- The key pin for the deepest cut in a small pin-tumbler lock; about 300,000 a year.
- Distances are from the plug's axis. The plug is 7.95 mm across, in an 8 mm bore.
- The pin slides in a 2 mm radial chamber, which continues into the body outside. The plug can shift 0.1 mm along its axis either way, so the two halves don't always line up.
- With the key home, the pin stands on a cut 1.6 mm from the axis. The cut's floor is 1.2 mm wide and its flanks rise at 35°. The pin's outer end must then be 3.875 mm from the axis.
- While the key slides, the pin rides up to 2.5 mm from the axis and must come back down freely.
- A driver with a light spring, under 0.5 N, presses on it.
- Dry, some grit.

The length follows from the key: 3.875 − 1.6 = 2.275 mm. At 1.9 mm across, the pin has 0.1 mm of play in its chamber.

Its inner end is a cone 0.5 mm high with a 0.6 mm flat tip. The cone rises at about 38°, steeper than the cut's 35° flanks, so the tip reaches the floor. The outer end is crowned to the plug's own radius.

When the key's full fin passes, the pin rises 0.8 mm beyond the plug's surface and enters the outer chamber. If the plug has shifted, a square edge could catch under the bore. So the pin tapers below its crown by 0.2 mm a side at 20°, which leads it in.

Brass C260 wire, headed in one blow and tumbled, gives this shape without cutting.

CAD program (FreeCAD, mm):

```python
"""Long pin. Its inner tip lies on z = 0, which is 1.6 mm from the plug's axis with the key home; z points outward."""

from math import radians, sqrt, tan

import FreeCAD as App
import Part
from FreeCAD import Vector

PLAY = 0.1
SHELL_BORE = 8
PLUG_D = SHELL_BORE - PLAY / 2
CHAMBER_D = 2
PIN_D = CHAMBER_D - PLAY
PIN_TIP_D = 0.6
PIN_CONE = 0.5
PIN_LEAD, PIN_LEAD_ANGLE = 0.2, 20  # a side, under the crown: leads a lifted pin into the shell, wherever the plug stands in its end play
DIP = 0.1  # with the key in, each driver dips this far into the plug, whose turn lifts it out
SHEAR_R = PLUG_D / 2 - DIP
CUTS = {1: 0.1, 2: 0.5, 3: 0.9}  # by the code's digit, which also picks the short, middle or long pin
FIN_R = 2.5  # on the blade
cut = CUTS[3]
lead = PIN_LEAD

# Stands in its cut of the key, with its crown just inside the plug
length = SHEAR_R - FIN_R + cut
crown_d = PIN_D - 2 * lead
rim = length - PLUG_D / 2 + sqrt(PLUG_D**2 - crown_d**2) / 2
crown_mid = length - PLUG_D / 2 + sqrt(PLUG_D**2 - (crown_d / 2) ** 2) / 2
side = Part.makePolygon([
    Vector(0, 0, length),
    Vector(0, 0, 0),
    Vector(PIN_TIP_D / 2, 0, 0),
    Vector(PIN_D / 2, 0, PIN_CONE),
    Vector(PIN_D / 2, 0, rim - lead / tan(radians(PIN_LEAD_ANGLE))),
    Vector(crown_d / 2, 0, rim),
])
crown = Part.Arc(
    Vector(crown_d / 2, 0, rim),
    Vector(crown_d / 4, 0, crown_mid),
    Vector(0, 0, length),
).toShape()
profile = Part.Face(Part.Wire(side.Edges + [crown]))
pin = profile.revolve(Vector(0, 0, 0), Vector(0, 0, 1), 360)

result = pin
Part.show(result)
```
